Design the horizontal member of a raised rim around a control cabinet's door opening; the rim presses into a soft seal on the door and keeps dust and wiping water out. The opening is 860 mm wide and 482 mm high in a 3 mm stainless front plate. With the door shut, its inner face is 25 mm in front of that plate and carries foam 10 mm thick, which seals when squeezed by 2 to 4 mm. The foam covers a band from 12 mm outside the opening's edge to 10 mm inside it. Upright members 3 mm thick and 482 mm high stand just outside the opening's short sides, and this one must close the corners with them. One lies above the opening and one below, so 50 are needed a year.

A flat strip on edge does this job: 866 x 18 x 3 mm, laser-cut from stainless 304 and welded to the front plate.

The depth follows from the seal. The gap is 25 mm and the foam 10 mm thick, so an 18 mm rim leaves 7 mm and squeezes the foam by 3 mm, the middle of the range.

The length is the opening's 860 mm plus 3 mm at each end. The strip therefore covers the ends of both uprights, and each corner closes with a short weld. Lying just outside the opening, it takes none of the access and meets the foam near the middle of its band.

At 3 mm it matches the plate and the uprights, which suits the welds. There are no holes or bends, so the same strip serves above and below.

The model, in build123d:

```python
"""Left collar bar."""

from build123d import *

CAB_T = 3
CAB_DOOR_W = (920, 965)
OPENING_IN = 30
COLLAR_DEEP = 18


def block(x0, x1, y0, y1, z0, z1, mode=Mode.ADD):
    with Locations(((x0 + x1) / 2, (y0 + y1) / 2, (z0 + z1) / 2)):
        Box(abs(x1 - x0), abs(y1 - y0), abs(z1 - z0), mode=mode)


with BuildPart() as piece:
    block(OPENING_IN - CAB_T, CAB_DOOR_W[0] - OPENING_IN + CAB_T, -COLLAR_DEEP, 0, -CAB_T / 2, CAB_T / 2)

result = piece.part
```
